Four quadcopter arms are clamped under this plate, and the electronics bay stands on it. Measured from the controller's centre, x left and y aft, M2 arm screws rise through it at (±12.75, ±20.6) into 4 mm standoffs. Others at (±20.7, −21.3) and (±18.0, 26.7) end in press nuts with 3.28 mm knurled shanks, 1.3 mm long. Two more standoffs, at (±10.2, 64.8), are held by countersunk M2 screws from below. The controller at the datum and a video transmitter centred at y = 44.2 each use M2 holes on 20 or 25.5 mm squares, and a capacitor of 13 x 7 mm lies between the rear standoffs. The rear arms, under thrust, push up with about 26 N each at the plate's edge. The yearly need is 1,000.

The nut shanks set the least thickness. At 1.5 mm the plate takes the 1.3 mm shank without its end touching the arm. Phenolic laminate is routed to outline with the underside up, so the two tail countersinks come in the same set-up. The four nut holes are reamed to 3.2 mm afterwards in a jig, for 0.08 mm of press.

Four diagonal slots, 2.2 mm wide, cover both controller squares. The transmitter gets eight separate 2.1 mm holes. Between its front and rear holes the plate narrows to 23.6 mm, since no screw needs the width there.

Lobes run out along the arms to 12.3 mm from the inner screws, which puts 4.3 mm of plate beyond each nut's centre to bear the upward push. A 14 x 8.1 mm window takes the capacitor, and the other windows save weight.

The part in CadQuery (millimetres):

```python
"""Middle plate."""

import math
import cadquery as cq

PLATE_T = 1.5
CLEAR_D = 2.2
ROOT_HOLE_D = 2.1  # close fit, against play in the arms
SINK_D = 4
NUT_HOLE_D = 3.2  # reamed, for a press on the nuts' 3.28 mm knurled shanks
POST_X, POST_Y = 12.75, 20.6
TAIL_X, TAIL_Y = 10.2, 64.8
FRONT_SWEEP = -5
REAR_SWEEP = 49.3
ROOT_PITCH = 8
OUTLINE_R = 1.5
WINDOW_R = 0.8
LOBE_HALF, LOBE_CORNER = 4.3, 1.8
MIDDLE_LOBE = 12.3
BOARD_SQUARES = (20, 25.5)  # controller and transmitter standards 20 x 20 and 25.5 x 25.5, M2
VIDEO_Y = 44.2
WAIST = [(19, -17), (17.3, -15), (17.3, -10.5), (13, -6), (13, 6), (17.3, 10.5), (17.3, 19.3)]
MIDDLE_FRONT = [(9, -24.6)]
MIDDLE_TAIL = [(15.2, 33.6), (11.8, 37.5), (11.8, 48), (15.3, 52), (15.3, 60), (14.3, 66), (12, 69.3), (7.5, 69.3), (3.5, 65.5)]
MIDDLE_CENTRE_WINDOWS = [
    [(7, 19.5), (7, 27.6)],  # capacitor
    [(5, 55.2), (8, 59), (7, 62)],
]
MIDDLE_SIDE_WINDOWS = [
    [(1.7, -10), (4.8, -10), (8.3, -4.5), (8.3, -1.7), (1.7, -1.7)],
    [(3, 1.7), (8.3, 1.7), (8.3, 4.5), (6, 7.5), (3, 7.5)],
    [(1.7, 30), (5, 30), (9, 38), (9, 48), (6.5, 51.2), (1.7, 51.2)],
]


def both_sides(half):
    """A symmetric polygon from its left half."""
    return half + [(-x, y) for x, y in reversed(half) if x]


def with_twins(polygons):
    return [side for p in polygons for side in (p, [(-x, y) for x, y in reversed(p)])]


def pairs(*points):
    return [(side * x, y) for x, y in points for side in (1, -1)]


def on_arm(front, along, across=0):
    """A place on a left arm, measured from its inner screw; across is positive aft."""
    sweep = math.radians(FRONT_SWEEP if front else REAR_SWEEP)
    return (POST_X + along * math.cos(sweep) - across * math.sin(sweep),
            (-POST_Y if front else POST_Y) + along * math.sin(sweep) + across * math.cos(sweep))


def lobe(front, reach):
    return [on_arm(front, reach - LOBE_CORNER, -LOBE_HALF), on_arm(front, reach, LOBE_CORNER - LOBE_HALF),
            on_arm(front, reach, LOBE_HALF - LOBE_CORNER), on_arm(front, reach - LOBE_CORNER, LOBE_HALF)]


FRONT_POSTS = pairs(on_arm(True, 0))
REAR_POSTS = pairs(on_arm(False, 0))
TAIL_POSTS = pairs((TAIL_X, TAIL_Y))
NUTS = pairs(on_arm(True, ROOT_PITCH), on_arm(False, ROOT_PITCH))
VIDEO_HOLES = pairs(*[(s / 2, VIDEO_Y + end * s / 2) for s in BOARD_SQUARES for end in (-1, 1)])
BOARD_SLOT = tuple(s / math.sqrt(2) for s in BOARD_SQUARES)
MIDDLE_OUTLINE = both_sides(MIDDLE_FRONT + lobe(True, MIDDLE_LOBE) + WAIST + lobe(False, MIDDLE_LOBE) + MIDDLE_TAIL)
MIDDLE_WINDOWS = [*map(both_sides, MIDDLE_CENTRE_WINDOWS), *with_twins(MIDDLE_SIDE_WINDOWS)]


def rounded(points, radius):
    """A polygon with rounded corners."""
    return cq.Sketch().polygon([*points, points[0]]).vertices().fillet(radius).reset()


def diagonal_slots(radii, width):
    """Four radial slots at 45 degrees, which take two hole patterns."""
    return (
        cq.Workplane("XY")
        .polarArray(sum(radii) / 2, 45, 360, 4)
        .slot2D(radii[1] - radii[0] + width, width)
        .extrude(PLATE_T)
    )


def plate_shape(outline, windows, outline_r=OUTLINE_R):
    body = cq.Workplane("XY").placeSketch(rounded(outline, outline_r)).extrude(PLATE_T)
    for window in windows:
        body = body.cut(cq.Workplane("XY").placeSketch(rounded(window, WINDOW_R)).extrude(PLATE_T))
    return body


plate = plate_shape(MIDDLE_OUTLINE, MIDDLE_WINDOWS).cut(diagonal_slots(BOARD_SLOT, CLEAR_D))
plate = (
    plate.copyWorkplane(cq.Workplane("XY", origin=(0, 0, PLATE_T)))
    .pushPoints(FRONT_POSTS + REAR_POSTS + VIDEO_HOLES)
    .hole(ROOT_HOLE_D)
    .pushPoints(NUTS)
    .hole(NUT_HOLE_D)
)
plate = (
    plate.copyWorkplane(cq.Workplane("back"))
    .pushPoints(TAIL_POSTS)
    .cskHole(ROOT_HOLE_D, SINK_D, 90)
)

result = plate
```
